- The operator of a plate lifter steers it by a handle that reaches past the sheet's edge. This part is the handle's left side, from the frame round to a button box in the middle.
- Datum: the lifter's centre; x to the right, y to the rear, all at one height.
- Rear end: a steel collar, 42 in diameter, with its face at x = −310, y = −36. Its spigot is turned to suit.
- Front end: the button box's flat end plate at x = −89, centred on y = −1013.
- The widest sheet ends at y = −900.
- A cabinet hood 475 wide is drawn forward past this part, as far as y = −670.
- Load: 300 N by hand on the grip, up or down; at worst all of it passes through this side.
- Bare or gloved hands, indoors, scale dust.
- 100 a year.

Reach governs this part: the grip lies 977 mm in front of the collar, so the tube works as a long cantilever. It is S355 tube, 34 x 3, with a single bend; at 100 a year that needs no more than a bender, and both ends are welded.

The highest stress is at the collar. The section modulus is π × (34⁴ − 28⁴) / (32 × 34) = 2080 mm³, so 300 N × 977 mm / 2080 mm³ = 141 MPa, well under the 355 MPa at which the steel yields. A hand still closes round 34 mm.

The rear straight is 842 mm long and runs directly forward. The hood therefore passes with 310 − 17 − 237.5 = 55.5 mm beside it, and is free before the bend begins at y = −878.

The bend has a radius of 135 mm, about four diameters. After it, 86 mm of straight tube gives a hand's width of grip beside the buttons, about 96 mm outside the widest sheet.

The model, in OpenSCAD:

```openscad
// Left handle tube.

$fn = 192;

BAIL_T = 20;
HANDLE_D = 34;
HANDLE_WALL = 3;
HANDLE_X = 310;
HANDLE_Y = -1013;
HANDLE_R = 135;
COLLAR_L = 26;
POD_L = 172;
POD_END_T = 3;

// the tube's two straights
HANDLE_REACH = -HANDLE_Y - HANDLE_R - BAIL_T / 2 - COLLAR_L;
HANDLE_GRIP = HANDLE_X - HANDLE_R - POD_L / 2 - POD_END_T;

bore = HANDLE_D - 2 * HANDLE_WALL;
centre = [-(HANDLE_X - HANDLE_R), HANDLE_Y + HANDLE_R, 0];

module ring(outside, bore) {
    difference() {
        circle(d = outside);
        circle(d = bore);
    }
}

// the tube's section, set out from the centre of the bend
module section() {
    translate([HANDLE_R, 0]) ring(HANDLE_D, bore);
}

translate(centre) rotate(180) union() {
    // reach
    rotate([90, 0, 0]) linear_extrude(HANDLE_REACH) section();

    // bend
    rotate_extrude(angle = 90) section();

    // grip
    rotate([90, 0, 90])
        translate([0, 0, -HANDLE_GRIP])
            linear_extrude(HANDLE_GRIP) section();
}
```
